A technician removes a robot's spray head by undoing this one part, with a common spanner. It pulls the head against a fixed support and squeezes the seals of all its lines.

Zero is the rear face of the support's flange, forward positive. The flange is 135.6 mm across and 11 thick. Behind it the support is 131 mm across for 118.5 mm, and the part has to slide on from that end. On the head, an M140 x 2 male thread starts at +36.5 and meets a shoulder at +54. Between flange and thread the head is 130 mm across.

Seals and pressure push the joint apart with about 3 kN; the moving head adds 250 N and 45 N m. Paint and wash water get on it. Keep within 165 mm across. We make 100 a year.

It has to pass over a 131 mm support and then pull on a flange only slightly larger. I turn it from acetal tube, which is light and slides well on the support.

The rear bore is 131.6 mm. At the flange it steps out to 136 mm, which leaves a shoulder 2 mm wide. Axial force and moment add up to about 10.9 N per mm of circumference: 5.5 MPa on the shoulder and 4.4 MPa in the 2.5 mm wall beside it. The load also bends that wall, as it sits 2.45 mm inside the wall's middle: 10.9 x 2.45 = 27 N mm per mm. If the wall took all of this alone, it would add 6 x 27 / 2.5² = 26 MPa, or 30 MPa in all. That is still under half of acetal's yield of about 65 MPa, and the thicker ring behind the shoulder takes most of the bending.

The front is threaded M140 x 2 and ends at +53, 1 mm short of the head's shoulder, so the seals' faces close first. The outside is 141 mm and flares to 150 over the thread. That gives room for four notches, 5.5 x 12 mm and 2.5 deep, for a hook spanner, with 2.5 mm of wall left under them. Behind the shoulder, 63 mm of bore guides the sleeve on the support.

The part in FreeCAD (millimetres):

```python
"""Sleeve. Its rear end is at z = 0 and forward is +z, so the brief's zero, the rear face of the support's flange, is at z = 63."""

import math
import FreeCAD as App
import Part
from FreeCAD import Vector


class Thread:
    """A thread about a piece's axis, from its free end to a shoulder, with a relief of two pitches."""

    def __init__(self, d, pitch, male, start, shoulder):
        self.d = d
        self.pitch = pitch
        self.male = male
        self.start = start
        self.shoulder = shoulder

    @property
    def end(self):
        return self.shoulder - math.copysign(2 * self.pitch, self.shoulder - self.start)

    def points(self):
        r = self.d / 2
        relief, lead = (r - 0.75 * self.pitch, 0.7 * self.pitch) if self.male else (r + 0.2, 0.3)
        return [(r, self.start, -lead), (r, self.end), (relief, self.end), (relief, self.shoulder)]


def spaced(count, first=0):
    return [first + 360 * k / count for k in range(count)]


def section(points):
    """Half a turned piece from (r, z) corners; a third number rounds the corner, or chamfers it if negative."""
    corners = [Vector(p[0], 0, p[1]) for p in points]
    outline = []
    for i, p in enumerate(points):
        corner = corners[i]
        if len(p) == 2:
            outline.append([corner])
            continue
        size = p[2]
        before = (corners[i - 1] - corner).normalize()
        after = (corners[(i + 1) % len(corners)] - corner).normalize()
        if size > 0:
            half = before.getAngle(after) / 2
            setback = size / math.tan(half)
            middle = corner + (before + after).normalize() * (size / math.sin(half) - size)
            outline.append([corner + before * setback, middle, corner + after * setback])
        else:
            outline.append([corner - before * size, corner - after * size])

    edges = []
    for i, part in enumerate(outline):
        edges.append(Part.LineSegment(outline[i - 1][-1], part[0]).toShape())
        if len(part) == 3:
            edges.append(Part.Arc(*part).toShape())
        elif len(part) == 2:
            edges.append(Part.LineSegment(*part).toShape())
    return Part.Face(Part.Wire(edges))


BASE_R = 65.5
NOTCHES, NOTCH_W, NOTCH_H, NOTCH_DEPTH, NOTCH_CORNER = 4, 5.5, 12, 2.5, 1.6  # for a hook spanner
SUPPORT_Z = 50
SUPPORT_FLANGE_R = 67.8
SUPPORT_FLANGE_Z = 118.5
SLEEVE_Z, SLEEVE_H, SLEEVE_R, FLARE_R, SLEEVE_NOTCH_Z = 105.5, 116, 70.5, 75, 106.5
SLEEVE_SHOULDER = SUPPORT_Z + SUPPORT_FLANGE_Z - SLEEVE_Z
SLEEVE_THREAD = Thread(140, 2, False, SLEEVE_H, SLEEVE_H - 22)
SLEEVE = [
    (BASE_R + 0.3, 0, -0.5), (SLEEVE_R, 0, 2.5), (SLEEVE_R, 85.5, 20), (FLARE_R, 98, 5), (FLARE_R, SLEEVE_H, -1), *SLEEVE_THREAD.points(),
    (SUPPORT_FLANGE_R + 0.2, SLEEVE_THREAD.shoulder, -0.5), (SUPPORT_FLANGE_R + 0.2, SLEEVE_SHOULDER), (BASE_R + 0.3, SLEEVE_SHOULDER),
]


def notches(r, z):
    length = NOTCH_DEPTH + 1  # 1 mm proud of the outside
    notch = Part.makeBox(length, NOTCH_W, NOTCH_H, Vector(r - NOTCH_DEPTH, -NOTCH_W / 2, z - NOTCH_H / 2))
    middle = r - NOTCH_DEPTH + length / 2
    notch = notch.makeFillet(NOTCH_CORNER, [e for e in notch.Edges if abs(e.CenterOfMass.x - middle) < 0.01])
    return [notch.rotated(Vector(0, 0, 0), Vector(0, 0, 1), angle) for angle in spaced(NOTCHES)]


nut = section(SLEEVE).revolve(Vector(0, 0, 0), Vector(0, 0, 1), 360)
nut = nut.cut(notches(FLARE_R, SLEEVE_NOTCH_Z))

result = nut
Part.show(result)
```
